A sauna door's pull handle is a clear acrylic rod held near each end by a fitting. That fitting is yours. There are four on a door, so 1,200 a year.

Datum: the point where the rod's axis crosses the axis of the standoff that comes from the glass. The standoff is 20 mm in diameter, ends in a shoulder 13.5 mm from the rod's axis, and has an M8 stud 12 mm long. The 32 mm rod arrives along its own axis and ends 25 mm short of the datum, or 27 mm at the unglued end. On the other side, 50 mm from the datum, sits a 50 mm acrylic ball with a spigot 19.9 mm in diameter and 10 mm long.

Someone may hang on the rod with 300 N along its axis, and one fitting may have to take all of it. In use the rod grows about 0.8 mm against the glass, and it is glued at one end only. Air is hot and steamy, and the look should be premium.

Brass C360 turns and taps cleanly, resists steam and looks the part in an antique finish. Each sleeve is turned from bar at both ends, 35 mm in diameter and 100 mm long, with a 40 mm collar at the ball's end.

The rod's socket is 32.4 mm wide and 25 mm deep. It leaves a 1.3 mm wall and lets an unglued rod slide as it grows. Where the rod is glued, 300 N over π x 32 x 25 mm is only 0.12 MPa. The ball's hole is 20 mm wide and 11 mm deep, 1 mm more than the spigot, for spare glue.

The 64 mm between the two bores stays solid to hold the M8 thread. A flat seat 20.5 mm wide is milled 4 mm deep into the side. At that depth it is a full circle on the round surface, so the standoff's whole shoulder bears and the stud is spared most of the bending.

The model, in OpenSCAD:

```openscad
// Handle sleeve. z = 0 is its standoff, which comes from +x.

$fn = 96;

ROD_D = 32;
SLEEVE_D = 35;
SLEEVE_L = 100;
COLLAR_D = 40;
COLLAR_L = 5;
STANDOFF_D = 20;
ROD_PLAY = 0.4;
ROD_SOCKET = 25;
SPIGOT_D = 20;
SPIGOT_L = 10;
SPOT_DEPTH = 4;
STANDOFF_STUD = 12;

r = SLEEVE_D / 2;
end = SLEEVE_L / 2;
chamfer = 1;
eps = 0.01;

module collar() {
    translate([0, 0, end - COLLAR_L])
        hull() {
            cylinder(d = COLLAR_D - 2 * chamfer, h = COLLAR_L);
            translate([0, 0, chamfer])
                cylinder(d = COLLAR_D, h = COLLAR_L - 2 * chamfer);
        }
}

module seat(d, depth) {
    translate([r - depth, 0, 0])
        rotate([0, 90, 0])
            cylinder(d = d, h = depth + eps);
}

difference() {
    union() {
        translate([0, 0, -end])
            cylinder(r = r, h = SLEEVE_L);
        collar();
    }

    translate([0, 0, -end - eps])
        cylinder(d = ROD_D + ROD_PLAY, h = ROD_SOCKET + eps);

    translate([0, 0, end - SPIGOT_L - 1])
        cylinder(d = SPIGOT_D, h = SPIGOT_L + 1 + eps);

    for (s = [[STANDOFF_D + 0.5, 0], [8, STANDOFF_STUD + 2], [6.8, STANDOFF_STUD + 5]]) // seat, M8
        seat(s[0], SPOT_DEPTH + s[1]);
}
```
